- Houses the board that reads a robot's position sensors, on the outside of a sheet-steel connection box.
- Datum: centre of the back face, z toward the lid.
- The steel wall behind has four M5 screws on 90 × 56 mm, and a window for a bought cable entry.
- Cable entry: 96 × 34 mm, centred at y = 57, lies against the back and is held by two M4 screws at x = ±42. Seven cables pass through its middle 72 × 22 mm.
- Board: 116 × 100 × 2 mm, centred at y = -8, on four 10 mm pillars with M3 studs, 106 × 90 mm apart. Its plugs face the lid and need 60 mm with their cables.
- A gasketed lid closes the front with four M5 screws.
- Dust, oil mist, splashes and knocks; cable screens are earthed on the box.
- 1,200 a year.

The box must seal, take knocks and earth the screens, so I want one metal piece without seams. At 1,200 a year a gravity die pays its way for A356. The casting is faced on both sides, drilled, tapped and powder coated, with the back face and all threads masked. Powder insulates, and the screens' earth passes from the cable entry into the bare back and on to the steel wall, which must be bare there too.

It is 148 × 160 mm at the lid and 86 mm deep. The board's top lies 21 mm up, which leaves 65 mm for plugs and cables. The 5 mm walls lean inward by 2° toward the back, so the core draws out through the lid opening.

Each corner has a solid post for an M5 lid screw, on 130 × 142 mm. The gasket thus runs round on metal, with the screws outside the room.

The floor is 10 mm thick, with seats for the pillars milled 1 mm into it. The threads in it go right through, so their screws need sealant. The cable slot sits beside the board, and the cables rise past its edge to the plugs.

The part in CadQuery (millimetres):

```python
"""Converter box."""

import cadquery as cq

SMALL_STOCK = 2.5
DRAFT = 2
PITCH = {3: 0.5, 4: 0.7, 5: 0.8, 6: 1, 8: 1.25, 10: 1.5, 12: 1.75, 16: 2}
RDC_SIZE = (148, 160, 86)
RDC_WALL = 5
RDC_POSTS = (130, 142)
RDC_FIXING = (90, 56)
BOARD_HOLES = (106, 90)
RDC_FLOOR = 9
BOARD_Y = -8
ENTRY_Y = 57
ENTRY_SLOT = (72, 22)
ENTRY_SCREW_X = 42


def tray_inside():
    w, h = RDC_SIZE[0] / 2 - RDC_WALL, RDC_SIZE[1] / 2 - RDC_WALL
    a, b = w - 14, h - 14
    points = [
        (w, -b), (w, b), (a, b), (a, h), (-a, h), (-a, b),
        (-w, b), (-w, -b), (-a, -b), (-a, -h), (a, -h), (a, -b),
        (w, -b),
    ]
    posts = cq.selectors.BoxSelector((-a - 2, -b - 2, -1), (a + 2, b + 2, 1))
    return (
        cq.Sketch()
        .polygon(points)
        .vertices(">X or <X or >Y or <Y")
        .fillet(4)
        .reset()
        .vertices(posts)
        .fillet(6)
        .reset()
    )


def tray(height, floor):
    """A drafted box with a post in each corner, drawn rim down and then turned over."""
    outside = cq.Sketch().rect(*RDC_SIZE[:2]).vertices().fillet(8).reset()
    body = cq.Workplane("XY").placeSketch(outside).extrude(height, taper=DRAFT)
    pocket = cq.Workplane("XY").placeSketch(tray_inside()).extrude(height - floor, taper=DRAFT)
    return body.cut(pocket).rotate((0, 0, 0), (1, 0, 0), 180).translate((0, 0, height))


box = tray(RDC_SIZE[2] + SMALL_STOCK, RDC_FLOOR + 1)

# lid face
box = box.cut(
    cq.Workplane("XY", origin=(0, 0, RDC_SIZE[2])).box(170, 180, SMALL_STOCK + 1, centered=(True, True, False))
)

floor = cq.Workplane("XY", origin=(0, 0, RDC_FLOOR + 1))
lid = cq.Workplane("XY", origin=(0, 0, RDC_SIZE[2]))

# cable slot
slot = cq.Sketch().rect(*ENTRY_SLOT).vertices().fillet(10.5).reset()
box = box.copyWorkplane(floor).center(0, ENTRY_Y).placeSketch(slot).cutBlind(-(RDC_FLOOR + 2))

# fixing threads: the screws in the floor go in with thread sealant
box = box.copyWorkplane(floor).rarray(*RDC_FIXING, 2, 2).hole(5)

# cable entry threads
box = box.copyWorkplane(floor).pushPoints([(s * ENTRY_SCREW_X, ENTRY_Y) for s in (-1, 1)]).hole(4)

# standoff threads and their seats
box = box.copyWorkplane(floor).center(0, BOARD_Y).rarray(*BOARD_HOLES, 2, 2).cboreHole(3, 10, 1)

# lid threads
box = box.copyWorkplane(lid).rarray(*RDC_POSTS, 2, 2).cboreHole(5 - PITCH[5], 5, 13, depth=13 + 2 * PITCH[5])

result = box
```
